Between a clamp screw and the underside of a wooden table top sits a loose pad, which keeps the turning screw from marking the wood. Heights are from the screw's shoulder.

- The shoulder is 6.3 mm across. A 4.5 mm tip rises from it and is riveted over to a head 6.5 mm across, which lies between 2.3 and 3.5 mm.
- The pad must turn and tilt a little on the tip, and must not come off.
- The riveted head may not touch the table.
- Thrust 700 N.
- Yearly need: 20,000, for a damp kitchen.

The riveted head has to stay below the face that meets the table, so the pad is a shallow dish. I blank and pierce it from 2 mm S355 sheet, dish it in a press, and blacken it.

The dish is 1.7 mm deep, which puts the rim's top at 1.7 + 2 = 3.7 mm, 0.2 above the riveted head. The flat middle is nearly 9 mm across, so the head lies on a level face. Under the 2.3 mm grip a 2 mm sheet keeps 0.3 mm of play. The hole of 4.8 clears the tip by 0.15 mm a side and is still well covered by the 6.5 mm head. An outside diameter of 27 mm takes the thrust out to a ring at the rim, well outside the riveted head.

The part in FreeCAD (millimetres):

```python
"""Swivel pad."""

import math

import FreeCAD as App
import Part
from FreeCAD import Vector

PAD_D = 27
PAD_T = 2
PAD_DISH = 1.7
PAD_FLAT = 10
PAD_HOLE = 4.8
BEND_R = 5


def pad_section(inner, outer):
    x1, x2 = PAD_FLAT / 2, PAD_D / 2 - 2  # corners of the dished underside
    slope = math.atan2(PAD_DISH, x2 - x1)
    t = BEND_R * math.tan(slope / 2)  # from a corner to the ends of its bend

    def bend_point(r, angle):
        # on the inner bend, which is centred above the pad
        return Vector(x1 - t + r * math.sin(angle), 0, BEND_R - r * math.cos(angle))

    def rim_point(r, angle):
        # on the outer bend, which is centred below the pad
        return Vector(x2 + t - r * math.sin(angle), 0, PAD_DISH - BEND_R + r * math.cos(angle))

    def arc(point, r, start, end):
        return Part.Arc(point(r, start), point(r, slope / 2), point(r, end)).toShape()

    def line(*points):
        return Part.makePolygon(list(points)).Edges

    r_in, r_out = BEND_R - PAD_T, BEND_R + PAD_T
    edges = (
        line(Vector(inner, 0, 0), bend_point(BEND_R, 0))
        + [arc(bend_point, BEND_R, 0, slope)]
        + line(bend_point(BEND_R, slope), rim_point(BEND_R, slope))
        + [arc(rim_point, BEND_R, slope, 0)]
        + line(
            rim_point(BEND_R, 0),
            Vector(outer, 0, PAD_DISH),
            Vector(outer, 0, PAD_DISH + PAD_T),
            rim_point(r_out, 0),
        )
        + [arc(rim_point, r_out, 0, slope)]
        + line(rim_point(r_out, slope), bend_point(r_in, slope))
        + [arc(bend_point, r_in, slope, 0)]
        + line(bend_point(r_in, 0), Vector(inner, 0, PAD_T), Vector(inner, 0, 0))
    )
    return Part.Face(Part.Wire(edges))


pad = pad_section(PAD_HOLE / 2, PAD_D / 2).revolve(Vector(0, 0, 0), Vector(0, 0, 1), 360)

result = pad
Part.show(result)
```
